A drone's blades fold by hand and must stay where they are put. Springs press on each blade's root, and this part spreads their force.

- Below it: a 28 mm plastic friction washer, on top of the blade. This face is the datum.
- Through it: a 6 mm pivot screw.
- Above it: the underside of a fixed bar, 3.0 mm up.
- Between part and bar: two disc springs, 16 mm outside and 8.2 mm inside, which give 420 N when the pair stands 1.4 mm tall. They must stay centred.
- At full thrust the blade's lift tries to rock the root with 10.7 N m. The pivot's bush takes what the clamping can't.
- It must not rub on the bar.
- 1,200 a year, outdoors and wet.

The wider the springs' force is spread, the more rocking it resists. I make the cheek as wide as the washer, 28 mm, so that 420 N at a 14 mm radius holds 5.9 N m. That is a little over half of the worst case, and the bush carries the rest.

The height is tight. The springs need 1.4 mm of the 3.0 mm, which leaves a floor of 1.6 mm under them. A plain disc of that thickness would be rather limp and wouldn't centre the springs. So I turn the part 2.8 mm thick and sink a recess into it, 16.2 mm across and 1.2 mm deep. The recess locates the springs, and the full-height ring round it stiffens the floor. The ring's top stays 0.2 mm under the bar.

The bore is 6.1 mm, an easy fit on the screw. It is a small lathe part from 6061 bar, anodised, with a 1 mm bevel on the top edge.

The part in build123d (millimetres):

```python
"""Root cheek."""

from build123d import *

LOBE_D = 28
CHEEK_T = 2.8
CHEEK_RECESS = (16.2, 1.2)
CHEEK_OUTSIDE = [(LOBE_D, 0), (LOBE_D, CHEEK_T - 1), (LOBE_D - 2, CHEEK_T)]
CHEEK_INSIDE = [(6.1, 0), (6.1, CHEEK_T - CHEEK_RECESS[1]), (CHEEK_RECESS[0], CHEEK_T - CHEEK_RECESS[1]), (CHEEK_RECESS[0], CHEEK_T)]
outside = CHEEK_OUTSIDE
inside = CHEEK_INSIDE

inside = inside or [(0, outside[0][1]), (0, outside[-1][1])]
with BuildPart() as part:
    with BuildSketch(Plane.XZ):
        Polygon(*[(diameter / 2, z) for diameter, z in [*outside, *inside[::-1]]], align=None)
    revolve(axis=Axis.Z)

result = part.part
```
